- First gear of a toy's wheel drive; sits on a small motor and turns at 8,000 rpm. 200,000 a year.
- Motor shaft: plain round steel, 0.8 mm, with no flat.
- Drives a plastic gear of 28 teeth, module 0.4, 20° pressure angle, no profile shift, 1.5 mm wide. Reduction 28 to 9, centre distance 7.52 mm.
- Along the shaft, from the gearbox's middle plane, beyond which a second drive mirrors this one: the shaft ends at 0.3 mm, the driven gear spans 1.0 to 2.5 mm, and a rib of the gearbox in front of the motor begins at 3.0 mm.
- Stall torque 0.1 mN m; it must not slip on the shaft.
- Lightly greased, and should run quietly.

The reduction fixes nine teeth, and nine teeth at 20° are undercut. The 7.52 mm centre distance is 0.12 mm over the standard 7.40 mm, which allows a profile shift of 0.3. That thickens the tooth roots and lessens the undercut.

The width is 1.9 mm. It covers the driven gear's 1.5 mm with some left over for placing it on the shaft, and stays clear of the middle plane and the rib in front of the motor.

The shaft has no flat, so the grip comes from the bore: a hexagon 0.74 mm across its flats, which the 0.8 mm shaft crushes by 0.03 mm at each. Six small crushed lines forgive size errors better than a full round press fit. At stall they hold only 0.1 / 0.4 = 0.25 N. Both ends have a lead-in.

Acetal runs well on plastic gears. Teeth and bore pin sit in the same half of the tool, so that they run true.

CAD program (FreeCAD, mm):

```python
"""Motor pinion. Its inner end lies on z = 0, 0.9 mm from the gearbox's middle plane, and z points toward the motor."""

import math
import FreeCAD as App
import Part
from FreeCAD import Vector

MODULE = 0.4
PINION_TEETH = 9
PINION_SHIFT = 0.3
BACKLASH = 0.08
MOTOR_PINION_W = 1.9
MOTOR_SHAFT_D = 0.8
CRUSH = 0.03


def spline(points):
    curve = Part.BSplineCurve()
    curve.interpolate(points)
    return curve.toShape()


def teeth(count, shift=0.0):
    """An involute gear of 20 degrees, with a tooth on +x."""
    pressure = math.radians(20)
    involute = lambda a: math.tan(a) - a
    base, root = MODULE * count / 2 * math.cos(pressure), MODULE * (count / 2 - 1.25 + shift)
    tip = MODULE * (count / 2 + 1 + 0.6 * shift)
    half = (math.pi / 2 + 2 * shift * math.tan(pressure) - BACKLASH / 2 / MODULE) / count + involute(pressure)
    flank = [(root, half)] + [(r, half - involute(math.acos(base / r))) for r in (base + (tip - base) * share for share in (0.03, 0.25, 0.6, 1))]
    spot = lambda r, a: Vector(r * math.cos(a), r * math.sin(a), 0)
    edges = []
    for k in range(count):
        at, pitch = 2 * math.pi * k / count, 2 * math.pi / count
        up, down = [spot(r, at - a) for r, a in flank], [spot(r, at + a) for r, a in flank[::-1]]
        edges += [spline(up), Part.Arc(up[-1], spot(tip, at), down[0]).toShape(), spline(down),
                  Part.Arc(down[-1], spot(root, at + pitch / 2), spot(root, at + pitch - half)).toShape()]
    return Part.Face(Part.Wire(edges))


def bore(d, low, high):
    """A bore along z, with a lead-in at both ends."""
    r, lead = d / 2, 0.15
    middle = Part.makeCylinder(r, high - low - 4 * lead, Vector(0, 0, low + 2 * lead))
    return middle.multiFuse([
        Part.makeCone(r + lead, r, 2 * lead, Vector(0, 0, low)),
        Part.makeCone(r, r + lead, 2 * lead, Vector(0, 0, high - 2 * lead)),
    ])


pinion = teeth(PINION_TEETH, PINION_SHIFT).extrude(Vector(0, 0, MOTOR_PINION_W))

corner = (MOTOR_SHAFT_D / 2 - CRUSH) / math.cos(math.pi / 6)
hexagon = [Vector(corner * math.cos(k * math.pi / 3), corner * math.sin(k * math.pi / 3), 0) for k in range(6)]
pinion = pinion.cut(Part.Face(Part.makePolygon(hexagon + hexagon[:1])).extrude(Vector(0, 0, MOTOR_PINION_W)))
pinion = pinion.cut(bore(MOTOR_SHAFT_D - 2 * CRUSH - 0.02, 0, MOTOR_PINION_W))

result = pinion
Part.show(result)
```
